An underwater drone has an upright thruster in a tunnel. This part closes the tunnel's lower mouth against stones and weed, lets the water through, and comes off when the propeller needs changing.

Datum: tunnel axis at the hull's middle plane, y forward, z up, mm.

- Keel skin: 2 thick, outer face at z -34 on the axis, sloping 2° so that it lies higher toward the stern. Its round opening is Ø87; finish flush.
- Tunnel duct: bore Ø59.5 at its lower end, z -28.5.
- Propeller's spinner: tip at z -27.5 on the axis, turning at 4,800 rpm. Keep at least 2 clear.
- Fixing points: M3 threads, 11.8 deep, on a 72 circle. Two forward, at 30° and 150° from starboard, faces at z -19.5; one dead aft, face at z -23.5.
- The drone rests on other parts, so only knocks load this one.
- Salt water and sun; 3,000 a year.

Knocks, salt and sun with no standing load suit a plain ASA moulding. The disc is 86 mm across and 2 mm thick, which leaves 0.5 mm all round in the keel's opening, and it follows the 2° slope.

Three spokes, 8 mm wide and 3.8 mm deep, divide the mouth. Their backs lie at z -30.2 on the axis, 2.7 mm from the spinner. Rims are rounded 0.7 mm on the outside, where the water enters.

A leg stands behind each spoke's outer end and reaches its fixing point, so the screws clamp a solid column and don't bend the disc. The legs are just over 6 mm across. As the aft fixing point lies lower, its leg is shorter, and the guard seats one way only, with its slope in line with the keel. Countersunk M3 heads lie 0.15 mm below the surface.

The mould parts at the disc's sloping back, and legs and openings taper for release.

The model, in build123d:

```python
"""Lower guard."""

import math
from build123d import *

WEDGE = 2  # slope of deck and keel, degrees
HULL_HALF = 34  # keel's outer face from the middle plane, at the tunnel; built keel up, it is called the deck below
WALL = 2
TUNNEL_D, SPOKE_W, SPOKE_T = 60, 8.4, 3.8
SPOKES = (30, 150, 270)
GUARD_D, GUARD_CIRCLE = 86, 72
GUARD_SEATS = (19.5, 19.5, 23.5)  # its legs meet the fixing points so far under the middle plane; the short aft leg lets it seat one way only
BASE = (Align.CENTER, Align.CENTER, Align.MIN)
CUT = Mode.SUBTRACT


def tan(degrees):
    return math.tan(math.radians(degrees))


def ring_of(radius, angles):
    return [(radius * math.cos(math.radians(a)), radius * math.sin(math.radians(a))) for a in angles]


GUARD_LEGS = ring_of(GUARD_CIRCLE / 2, SPOKES)


def deck_z(y):
    return HULL_HALF + y * tan(WEDGE)


def deck(drop=0):
    """The sloping plane of the deck, or one so far under it."""
    return Plane((0, 0, HULL_HALF), x_dir=(1, 0, 0), z_dir=(0, -tan(WEDGE), 1)).offset(-drop)


def rounds(spots, z0, z1, d0, d1=None, plane=Plane.XY, mode=Mode.ADD):
    """Round posts or holes in the piece being built: d0 across at level z0, d1 at z1."""
    (low, d_low), (high, d_high) = sorted(((z0, d0), (z1, d0 if d1 is None else d1)))
    with Locations(*[plane.location * Pos(u, v, low) for u, v in spots]):
        if d_low == d_high:
            Cylinder(d_low / 2, high - low, align=BASE, mode=mode)
        else:
            Cone(d_low / 2, d_high / 2, high - low, align=BASE, mode=mode)


def drafted(sketch, z0, z1, angle=0, plane=Plane.XY):
    """A sketch drawn from level z0 to z1, narrowing by the draft angle."""
    with BuildPart() as prism:
        extrude(sketch, abs(z1 - z0), dir=(0, 0, 1))
        if angle:
            draft(prism.faces().sort_by(Axis.Z)[1:-1], Plane.XY, angle)
        if z1 < z0:
            mirror(about=Plane.XY, mode=Mode.REPLACE)
    return plane.location * Pos(0, 0, z0) * prism.part


def spoke_windows(top, deep):
    """The three openings between the spokes of a guard."""
    with BuildSketch() as sketch:
        Circle(TUNNEL_D / 2 + 0.2)
        with PolarLocations(TUNNEL_D / 2, len(SPOKES), SPOKES[0]):
            Rectangle(TUNNEL_D, SPOKE_W - 0.4, mode=CUT)
        fillet(sketch.vertices(), 0.8)
    return [drafted(face, top + 0.5, top - deep - 0.5, 3, deck()) for face in sketch.faces()]


def guard_rim_edges(part):
    return [e for e in part.edges() if abs(deck().to_local_coords(e.center()).Z) < 0.01 and math.hypot(e.center().X, e.center().Y) < TUNNEL_D / 2 + 1]


def countersink(spots, top, screw, deep, way=-1, plane=Plane.XY):
    """Seats and clearance holes of ISO 10642 screws whose heads lie at level top."""
    head, hole = 2.24 * screw, screw + 0.4
    rounds(spots, top, top - way * 0.6, head, plane=plane, mode=CUT)
    rounds(spots, top, top + way * (head - hole) / 2, head, hole, plane, CUT)
    rounds(spots, top, top + way * deep, hole, plane=plane, mode=CUT)


with BuildPart() as guard:  # built keel up, then turned over
    rounds([(0, 0)], -WALL, 0, GUARD_D, GUARD_D - 0.3, deck())
    rounds([(0, 0)], -1, -SPOKE_T, TUNNEL_D + 4.4, TUNNEL_D + 4, deck())
    add(spoke_windows(0, SPOKE_T), mode=CUT)
    fillet(guard_rim_edges(guard), 0.7)
    for (x, y), seat in zip(GUARD_LEGS, GUARD_SEATS):
        rounds([(x, y)], seat, deck_z(y) - 1, 6.2, 6.6)
        countersink([(x, y)], deck_z(y) - 0.15, 3, 3)
        rounds([(x, y)], seat, deck_z(y) - 3, 3.7, 3.4, mode=CUT)
    mirror(about=Plane.XY, mode=Mode.REPLACE)

result = guard.part
```
